This tube brings hot R134a from a refrigerator's compressor into the first of ten upright condenser layers. Measure x across the layers from the block's middle, y to the rear and z up from the base. A 3/16 inch brazing socket meets it at (-134, 74, 155), facing forward within 6° of y. It ends at (-111.3, 53.5, 12), along y, in a brazed joint with the next layer. Between them it fills a layer at x = -112.8, leaning 1° outward at the top. Fin wires cross this layer at right angles over y = ±54, from z = 12 to 188, pressed on by welding electrodes at each pass. Spacer wires rest on passes at z = 122 and 144 at y = 56.5, and at z = 56 and 78 at y = -56.5. Walls stand at x = -180 and y = -95. It sees 25 bar at proof and compressor shake at 48 to 58 Hz. 200,000 a year.

The socket fixes the outside at 4.76 mm. Mild steel welds to steel wires and is cheap, and a 0.7 mm wall carries only 2.5 × 4.76 / 1.4 = 8.5 MPa at proof.

The spacer wires set a 22 mm pitch, so there are nine passes and every bend has an 11 mm radius, all but one bent on one former. The passes are straight for 120 mm, which covers the fins and the spacer wires.

The tail could run straight to the top pass, but it would be stiff against the compressor's movement. I take it down through several bends, forward beside the layer at z = 89, across the front and up to the top pass. Its level legs, at z = 155 and 89, lie midway between passes, clear of the electrodes. The slope between them is not clear: it crosses the passes at z = 144, 122 and 100 at y = 18 to 29, only 22 to 38 mm outside the fin wires, where it blocks electrodes that press in from that side. So the tube can't be welded in its finished shape: the 90° bend at (-131, -77, 89) is made after the fins are welded and before the layer is brazed to the next. Until then the tail runs straight on outward there, as far as x = -277, wholly in front of y = -74 and clear of the electrodes. A second bender then clamps the 11.6 mm straight beside this bend and swings the tail round a former of the same radius, cut back to clear the fins. The program builds the finished tube, or the welding shape if FINISHED is set to False. The first mode is estimated at 100 to 163 Hz if the compressor's line holds the end; this must be tested. The last 47 mm is straight for the socket, and the end stays unpainted.

CAD program (CadQuery, mm):

```python
"""Inlet tube."""

from math import radians, sin
import cadquery as cq

TUBE_D = 4.76
TUBE_WALL = 0.7
BEND_R = 11
PASS_L = 120
PASS_PITCH = 2 * BEND_R  # as wide as a crossover
PASSES = 9
LAYERS = 10
LAYER_H = (PASSES - 1) * PASS_PITCH
LEAN = 1  # degrees; each gap opens away from its crossover
LAYER_PITCH = PASS_PITCH + LAYER_H * sin(radians(LEAN))
FIN_PITCHES = [7] * 2 + [9] * 6 + [7] * 3 + [9] * 2  # front to back; wide where the mounts sit
JOINT_Y = sum(FIN_PITCHES) / 2  # at a layer's open corner, where the last pair of fins stops one pass short
MOUNT_W = 24
BOTTOM_Z = MOUNT_W / 2
TAIL_Y = -81
INLET_Z = BOTTOM_Z + 6.5 * PASS_PITCH
RUN_X, RUN_Y = -131, -77  # the inlet's run round the first layer
RUN_Z = BOTTOM_Z + 3.5 * PASS_PITCH
INLET_END = [(-134, 74, INLET_Z), (-140, 16, INLET_Z)]
INLET_DROP = [(-165, 19, 136), (-152, 28, 111), (RUN_X, 29, RUN_Z)]
RISER_X = -95
INLET_TAIL = [*INLET_END, *INLET_DROP, (RUN_X, RUN_Y, RUN_Z), (RISER_X, RUN_Y, RUN_Z)]
FINISHED = True  # False gives the welding shape; the bend at (RUN_X, RUN_Y, RUN_Z) is made once the fins are on


def layer_plane(layer):
    """Origin in the middle of a layer, x square to it, z up along its fins."""
    x = (layer - (LAYERS - 1) / 2) * LAYER_PITCH
    lean = LEAN if layer % 2 else -LEAN
    return cq.Plane(cq.Location((x, 0, BOTTOM_Z + LAYER_H / 2), (0, lean, 0)))


def unbent(x, y, z):
    """Where a corner of the tail lies before the bend at (RUN_X, RUN_Y, RUN_Z) is made."""
    spare = BEND_R * (2 - radians(90))  # the bend is this much shorter than its corner
    return RUN_X - (y - RUN_Y) + spare, RUN_Y + (x - RUN_X), z


own = layer_plane(0).toLocalCoords
middles = [cq.Vector(0, 0, LAYER_H / 2 - n * PASS_PITCH) for n in range(PASSES)]
halves = [cq.Vector(0, (-1) ** n * PASS_L / 2, 0) for n in range(PASSES)]

# The first layer about its own middle, in the direction of flow: tail, passes, plain end
corners = INLET_TAIL if FINISHED else [*[unbent(*p) for p in INLET_END + INLET_DROP], INLET_TAIL[-1]]
tail = [own(cq.Vector(*p)) for p in corners]
tail += [middles[0] + cq.Vector(0, TAIL_Y, 0), middles[0] + halves[0]]
edges = cq.Wire.makePolygon(tail).fillet(BEND_R).Edges()
for n in range(1, PASSES):
    edges.append(
        cq.Edge.makeTangentArc(middles[n - 1] + halves[n - 1], halves[n - 1], middles[n] + halves[n - 1])
    )
    end = middles[n] + (halves[n] if n < PASSES - 1 else cq.Vector(0, JOINT_Y, 0))
    edges.append(cq.Edge.makeLine(middles[n] - halves[n], end))
path = cq.Wire.assembleEdges(edges)

d = TUBE_D
wall = TUBE_WALL

result = (
    cq.Workplane(cq.Plane(origin=tail[0], normal=tail[1] - tail[0]))
    .circle(d / 2)
    .circle(d / 2 - wall)
    .sweep(path, transition="transformed")
)
```
